Each trolley for heavy wire spools has two of these rails, lying across its middle between side members whose inner faces are 770 mm apart, which makes 400 a year. The upper one supports the middle of a 2 mm steel top that carries 240 kg of spools. The lower one rests on a vehicle's lifting deck, 520 mm wide and centred under it, and in the worst case takes the whole 500 kg there, from side members whose middles are 402 mm out from the centre; the halls are dry, and the trolleys get knocked about.

The lower place decides. If the other rails don't touch the deck, half of 500 kg hangs on each end, 142 mm outside the deck's edge: 2,450 N x 142 mm = 348 N m. Square tube 35 x 35 x 2 has a section modulus of 2,600 mm³, so it sees 134 MPa, against a yield stress of 235 MPa for S235.

A square tube also gives a flat face to stand on the deck, a flat face under the sheet, and square ends to weld to the side members. It resists twisting when a trolley is bumped, which an open channel would do poorly.

The upper rail is loaded less, but I use the same piece in both places. It is sawn to 770 mm, with no holes and no end work.

CAD program (FreeCAD, mm):

```python
"""Trolley cross rail."""

import FreeCAD as App
import Part
from FreeCAD import Vector

TUBE_WALL = 3
TROLLEY_W = 840
BAR = 35
BAR_WALL = 2


def rounded_bar(w, h, length, radius):
    """Solid bar along X, centred on the origin, with rounded long edges."""
    bar = Part.makeBox(length, w, h, Vector(-length / 2, -w / 2, -h / 2))
    long_edges = [e for e in bar.Edges if e.BoundBox.XLength > length / 2]
    return bar.makeFillet(radius, long_edges)


def tube(w, h, length, wall=TUBE_WALL):
    """Rectangular tube along X about the origin."""
    outer = rounded_bar(w, h, length, wall + 1)
    inner = rounded_bar(w - 2 * wall, h - 2 * wall, length, 1)
    return outer.cut(inner)


length = TROLLEY_W - 2 * BAR

result = tube(BAR, BAR, length, BAR_WALL)
Part.show(result)
```
